In each stator slot of a 280 V servo motor, a wedge shuts the mouth so that the 1.25 mm enamelled wires can neither come out nor touch the iron, at about 130 °C and up to the 150 °C trip. The mouth is 2.5 mm wide; measured outward from where it opens into the slot, the insulated flanks stand 5.2 mm apart at the start and 7.1 mm apart at 5.5 mm, and the slot liner, open toward the mouth, runs the 86 mm length of the iron and 3 mm beyond each end. The wedge is pushed in from one end after winding, must take as little room from the copper as it can, and is needed 54,000 times a year.

A flat strip would close the mouth but leave a short path from wire to iron at its two edges. I bend the strip to a U instead, with its back to the mouth and its legs inside the liner.

The legs reach 5.5 mm into the slot, so any leakage has to creep that far between wedge and liner. The back is rounded to about 3.1 mm radius. It touches both flanks and just reaches the mouth, and the wires press the legs outward against the liner.

The material is 0.3 mm PET laminate, film between two fleeces, which soaks up varnish and stands the heat. It takes only 0.3 mm from each side of the slot. The wedge is 92 mm long and ends level with the liner, 3 mm beyond the iron. Blanks are cut on a steel-rule die and bent hot, so they keep their shape while being pushed in.

The model, in build123d:

```python
"""Slot wedge. A U whose back shuts the slot's mouth, with its legs inside the liner.

x points outward from the motor's axis, and the mouth opens into the slot at x = WEDGE_X; z = 0 is one end of the wedge."""

import math
from build123d import *

STATOR_BORE = 62
SHEET_T, SHEETS = 0.5, 172  # the stator's iron is built to length under the press, within one sheet, whatever the count
STACK_L = SHEETS * SHEET_T
SLOTS = 18
TOOTH_W = 5.5
SLOT_DEPTH = 15
TOOTH_TIP = 1.2
DMD_T = 0.3
LINER_OUT, WEDGE_LAP = 3, 5.5  # the creepage paths from the wire to the iron, at the slot's ends and along its mouth
SLOT_ANGLE = 360 / SLOTS
WEDGE_X = STATOR_BORE / 2 + TOOTH_TIP
SLOT_X = STATOR_BORE / 2 + SLOT_DEPTH
FLANK = math.radians(SLOT_ANGLE / 2)
SLOT_CENTRE = (SLOT_X + TOOTH_W / 2) / (1 + math.sin(FLANK))  # of the round bottom, which touches both teeth
WEDGE_CENTRE = (WEDGE_X - TOOTH_W / 2 - DMD_T) / (1 - math.sin(FLANK))  # of the wedge's round back, which touches both sides of the liner


def slot_half_width(x, inset=0):
    """Between teeth with parallel flanks, at x from the axis."""
    return x * math.tan(FLANK) - (TOOTH_W / 2 + inset) / math.cos(FLANK)


def pear(cut, inset=0, centre=SLOT_CENTRE):
    """The slot from x = cut to a round end about that centre."""
    r, half = centre * math.sin(FLANK) - TOOTH_W / 2 - inset, slot_half_width(cut, inset)
    x, y = centre - r * math.sin(FLANK), r * math.cos(FLANK)
    with BuildSketch() as sketch:
        with BuildLine():
            Polyline((x, y), (cut, half), (cut, -half), (x, -y))
            ThreePointArc((x, -y), (centre + math.copysign(r, centre - cut), 0), (x, y))
        make_face()
    return sketch.sketch


far = WEDGE_X + WEDGE_LAP
with BuildPart() as wedge:
    with BuildSketch():
        add(pear(far, DMD_T, WEDGE_CENTRE))
        add(pear(far + DMD_T, 2 * DMD_T, WEDGE_CENTRE), mode=Mode.SUBTRACT)
    extrude(amount=STACK_L + 2 * LINER_OUT)

result = wedge.part
```
